Job: join the spinning magnet ring of a miniature outrunner to its shaft, and let cooling air through to the winding, which sheds about 1.2 W at full load.

Heights are above the motor's seat, on the shaft's axis:
- Shaft: 1.5 mm, hardened and ground, running right through.
- Thrust washer: 2.8 mm across, its top at 6.5 mm when it lies on the bush below. The rotor needs 0.1 mm of end play over it, so the cap's floor belongs at 6.6 mm.
- Steel ring: 9.5 mm bore, 10.5 mm outside, upper face at 5.8 mm.
- Magnet: inside that ring, 8.6 mm bore, top at 5.2 mm.
- Propeller hub: 5 mm across, seated at 8.1 mm.

The peak torque is 1.9 mN m, the lift 0.33 N. It turns at 41,000 rpm, so each rotor will be balanced with a dab of putty and needs a place for it. 40,000 a year.

A cap that turns this fast should be light and run true, and it mustn't shunt the magnet's flux. Aluminium 7075-T6, turned with all its round faces on one axis, does all three.

A spigot of 9.48 mm reaches 0.6 mm into the steel ring and centres it, and a flange of 10.5 mm lies on the ring's end. The spigot's 8.6 mm bore gives the balancing putty a wall to sit against, where it can't fly off.

The hub's hole is 1.48 mm, 0.02 mm under the shaft, and 1.5 mm long. Even 10 MPa of contact pressure at a friction of 0.1 would hold 5 mN m, against 1.9.

Five windows are milled through the dome for air. The spokes between them are 1.2 mm wide at the narrowest, and the rounded window roots, 1.4 mm in radius, spare them sharp corners. The windows stop at the rim, so the flange stays a closed ring.

The part in CadQuery (millimetres):

```python
"""Bell cap."""

import math
import cadquery as cq

DRAFT = 1
TUBE_H = 6.1
BREAK = 0.15
BUSH_FLANGE_T = 0.2
WASHER_T = 0.2
BELL_D = 10.5
BELL_BORE = 9.5
GLUE = 0.01
END_PLAY = 0.1  # set on each motor: the bell is pressed on its shaft last, down to a feeler gauge
CAP_FOOT, CAP_FLANGE, CAP_RIM, CAP_TOP = 5.2, 5.8, 6.1, 8.1
CAP_FLOOR = TUBE_H + BUSH_FLANGE_T + END_PLAY + WASHER_T
CAP_BORE, CAP_FLOOR_D, CAP_FLAT_D, CAP_CROWN = 8.6, 7.6, 4.4, (3.9, 7.5)
CAP_SPOKES, WINDOW_R, WINDOW_CORNER, WINDOW_ANGLE = 5, 2.0, 1.4, 57
CAP_HOLE = 1.48


def lean(height, angle=DRAFT):
    return height * math.tan(math.radians(angle))


WINDOW_APEX = WINDOW_R + WINDOW_CORNER - WINDOW_CORNER / math.sin(math.radians(WINDOW_ANGLE / 2))


def cap_window():
    """The wedge between two spokes, centred on +x."""
    reach = BELL_D / 2
    half = lean(reach - WINDOW_APEX, WINDOW_ANGLE / 2)
    return (
        cq.Sketch()
        .polygon([(WINDOW_APEX, 0), (reach, -half), (reach + 1, 0), (reach, half), (WINDOW_APEX, 0)])
        .vertices("<X")
        .fillet(WINDOW_CORNER)
        .reset()
    )


spigot = BELL_BORE / 2 - GLUE
cap = (
    cq.Workplane("XZ")
    .polyline([
        (CAP_FLAT_D / 2, CAP_TOP), (CAP_HOLE / 2, CAP_TOP), (CAP_HOLE / 2, CAP_FLOOR), (CAP_FLOOR_D / 2, CAP_FLOOR),
        (CAP_BORE / 2, CAP_RIM - 0.1), (CAP_BORE / 2, CAP_FOOT),
        (spigot - BREAK, CAP_FOOT), (spigot, CAP_FOOT + BREAK), (spigot, CAP_FLANGE),
        (BELL_D / 2, CAP_FLANGE), (BELL_D / 2, CAP_RIM),
    ])
    .threePointArc(CAP_CROWN, (CAP_FLAT_D / 2, CAP_TOP))
    .close()
    .revolve(360, (0, 0, 0), (0, 1, 0))
)

window = cq.Workplane("XY", origin=(0, 0, CAP_RIM)).placeSketch(cap_window()).extrude(CAP_TOP - CAP_RIM)
for i in range(CAP_SPOKES):
    cap = cap.cut(window.rotate((0, 0, 0), (0, 0, 1), i * 360 / CAP_SPOKES))

result = cap
```
